- Shows the robot's state as a green glow all round its tool flange, seen from any side.
- Light source: a ring of LEDs, 80 mm outside and 5 mm wide, fixed round the flange. This part is fixed to it.
- Datum: the LED ring's edge nearest the arm. A band that doesn't turn with the flange ends 1 mm before it.
- On the other side, 6 mm from the datum, a 92 mm carrier begins. It hangs on a force sensor, so nothing may touch it.
- The glow should lie level with the carrier's rim.
- LED power is 1 W. Wiped with disinfectant.
- One per robot, 200 a year.

The ring must pass light outward and touch nothing but the LEDs. A ring that bridged to the carrier would take part of the massage force past the sensor, and the reading would be low. So it is 5 mm long, like the LED ring, and leaves a 1 mm gap on each side.

Its bore is 80.1 mm, a close fit for bonding on the LEDs. The outside is 92 mm, level with the carrier. That gives nearly 6 mm of acrylic between the LEDs and the eye.

Green-tinted acrylic passes the colour and polishes well. At 200 a year it is turned from tube, with no mould, then polished and annealed. Chamfers of 0.5 mm keep the rim from chipping when it is wiped.

Acrylic has a weak spot: alcohol crazes it, above all where turning has left stress. So the ring is annealed at about 80 °C after polishing and cooled slowly, before it is bonded. That relieves the stress, but alcohol can still craze the ring, so the robot's instructions must allow only alcohol-free disinfectants that suit acrylic.

The model, in CadQuery:

```python
"""Light ring, about the z axis. The datum, the LED ring's edge nearest the arm, lies at z = 16, and the carrier lies toward +z."""

import cadquery as cq

LEAD = 0.5  # lead-in chamfer
FLANGE_T = 3

ring_t = 8
screw = 3
band_l = FLANGE_T + ring_t + screw + 1
link_face = band_l + 1

TOOL_D = 76
CARRIER_D = 92
LIGHT_W = 5

result = (
    cq.Workplane("XY", origin=(0, 0, link_face))
    .circle(CARRIER_D / 2)
    .circle((TOOL_D + 4.1) / 2)
    .extrude(LIGHT_W)
    .edges("%CIRCLE")
    .chamfer(LEAD)
)  # acrylic, annealed after polishing and before it is bonded
```
